- Joins a 100 W servo to the end of a ball screw slide. Datum: screw axis, x 0 at the face of the bearing housing.
- Housing: recess 37 H6, 3.5 mm deep, within a 0.02 mm zone of the screw's bearing seat; four M4 threads, 10 mm deep, at y ±19.5, z ±9.5.
- Motor: 40 mm square flange, 30 mm pilot, four M4 on a 46 mm circle, shaft 8 x 25 mm.
- A disc coupling of 26 mm diameter turns between x 7 and 30. Its motor hub starts at x 19 and must grip at least 9 mm of shaft. Its clamp screws are tightened from above once the motor is on.
- The coupling bears almost no offset between the shafts.
- Peak torque 0.95 N m; dry chips.
- The machine's mounting face lies 31 mm below the axis.
- 1,000 a year.

Alignment decides the process. The 6061 block is milled first; then its spigot, joint face and motor pilot are turned in one chucking. The spigot is turned to e8 and drawn in the middle of that, 0.07 mm under the recess, and the pilot is held within a 0.025 mm zone of it. A closer spigot alone would not centre the motor: made to h6, it would have 0 to 0.032 mm of play, the bearings' outer rings have up to 0.022 mm in their 28 H6 seat, and the pilot could sit 0.011 + 0.010 + 0.016 + 0.0125 = 0.0495 mm off the screw, where the coupling needs it within 0.02 mm. So the bracket is set true to a dial on the screw's shaft before its four screws are tightened. The e8 spigot gives room for that, where h6 may give none: its play is never under 0.050 mm, so of the other 0.011 + 0.010 + 0.0125 = 0.0335 mm at most 0.0335 - 0.025 = 0.0085 mm is left. The bracket must be set again whenever it has been off, for the spigot no longer centres it.

The block is 52 x 49 x 42 mm. The motor sits in a pocket 6.5 mm deep, at x 45.5, so its shaft reaches back to x 20.5 and fills 9.5 mm of the hub. Seated on the outer end at x 52, it would enter only 3 mm.

A 33 mm chamber clears the coupling by 3.5 mm all round, and a 37 x 30 mm window above gives access to the clamp screws.

The four long M4 screws to the housing have their heads sunk 11 mm, which leaves them 0.5 mm below the motor's seat.

The model, in FreeCAD:

```python
"""Motor bracket. Origin: on the screw's axis, in the face on the housing."""

import math
import FreeCAD as App
import Part
from FreeCAD import Vector

PITCH = {2: 0.4, 2.5: 0.45, 3: 0.5, 4: 0.7, 5: 0.8, 8: 1.25}
CLEAR = {2.5: 2.7, 3: 3.4, 4: 4.5, 5: 5.5}
COUNTERBORE = {4: 7.5, 5: 9.5}
LEAD_IN = 0.5  # chamfer at the mouth of the motor's pilot
MOUTH = 0.3  # chamfer at the spigot's end
BRACKET_L, BRACKET_W, BRACKET_H = 52, 49, 42
WINDOW_L, WINDOW_W = 37, 30
WINDOW_R = 1.5
CHAMBER_D, SPIGOT_D, SPIGOT_L = 33, 37, 3
SPIGOT_PLAY = 0.07  # H6/e8: room to set the bracket to a dial, which brings the motor's pilot within 0.02 of the screw
MOTOR_PILOT_D, MOTOR_PCD, MOTOR_TAP = 30, 46, 6.5  # 100 W servo, 40 mm flange
MOTOR_POCKET_W, MOTOR_POCKET_R, MOTOR_SUNK = 40.4, 3, 6.5  # the flange is sunk, so that its 8 x 25 shaft enters the coupling's hub by 9.5
BRACKET_HOLES = [(y, z) for y in (-19.5, 19.5) for z in (-9.5, 9.5)]
BRACKET_SINK = 11
SIDES = (-1, 1)


def drilled(body, at, d, depth, mouth=0.0, way=-1):
    """The body with a hole along the travel from the given point, with a chamfered mouth."""
    axis = Vector(way, 0, 0)
    body = body.cut(Part.makeCylinder(d / 2, depth, at, axis))
    if mouth:
        body = body.cut(Part.makeCone(d / 2 + mouth, d / 2, mouth, at, axis))
    return body


def tap_drill(d):
    return round(20 * (d - PITCH[d])) / 20


def drill_depth(d, depth):
    return depth + 1.6 * PITCH[d]


def tapped(body, at, d, depth, mouth=0.0):
    """The body with a blind metric thread from the given point."""
    body = drilled(body, at, d, depth, mouth)
    return drilled(body, at, tap_drill(d), drill_depth(d, depth))


def motor_holes():
    return [(a * MOTOR_PCD / math.sqrt(8), b * MOTOR_PCD / math.sqrt(8)) for a in SIDES for b in SIDES]


bracket = Part.makeBox(BRACKET_L, BRACKET_W, BRACKET_H, Vector(0, -BRACKET_W / 2, -BRACKET_H / 2))

spigot = Part.makeCylinder((SPIGOT_D - SPIGOT_PLAY) / 2, SPIGOT_L, Vector(-SPIGOT_L, 0, 0), Vector(1, 0, 0))
spigot = spigot.makeChamfer(MOUTH, [e for e in spigot.Edges if e.CenterOfMass.x < -SPIGOT_L + 0.01])
bracket = bracket.fuse(spigot).removeSplitter()
bracket = drilled(bracket, Vector(-SPIGOT_L, 0, 0), CHAMBER_D, SPIGOT_L + WINDOW_L, way=1)

pocket = Part.makeBox(
    MOTOR_SUNK, MOTOR_POCKET_W, MOTOR_POCKET_W,
    Vector(BRACKET_L - MOTOR_SUNK, -MOTOR_POCKET_W / 2, -MOTOR_POCKET_W / 2),
)
pocket = pocket.makeFillet(MOTOR_POCKET_R, [e for e in pocket.Edges if e.BoundBox.XLength > MOTOR_SUNK / 2])
bracket = bracket.cut(pocket)

bracket = drilled(bracket, Vector(BRACKET_L - MOTOR_SUNK, 0, 0), MOTOR_PILOT_D, BRACKET_L - WINDOW_L, LEAD_IN)
for y, z in motor_holes():
    bracket = tapped(bracket, Vector(BRACKET_L - MOTOR_SUNK, y, z), 4, MOTOR_TAP)

for y, z in BRACKET_HOLES:
    bracket = drilled(bracket, Vector(BRACKET_L, y, z), CLEAR[4], BRACKET_L)
    bracket = drilled(bracket, Vector(BRACKET_L, y, z), COUNTERBORE[4], BRACKET_SINK)

# the coupling is tightened through this window
window = Part.makeBox(WINDOW_L, WINDOW_W, BRACKET_H / 2, Vector(0, -WINDOW_W / 2, 0))
window = window.makeFillet(WINDOW_R, [e for e in window.Edges if e.BoundBox.ZLength > BRACKET_H / 4])
bracket = bracket.cut(window)

result = bracket.removeSplitter()
Part.show(result)
```
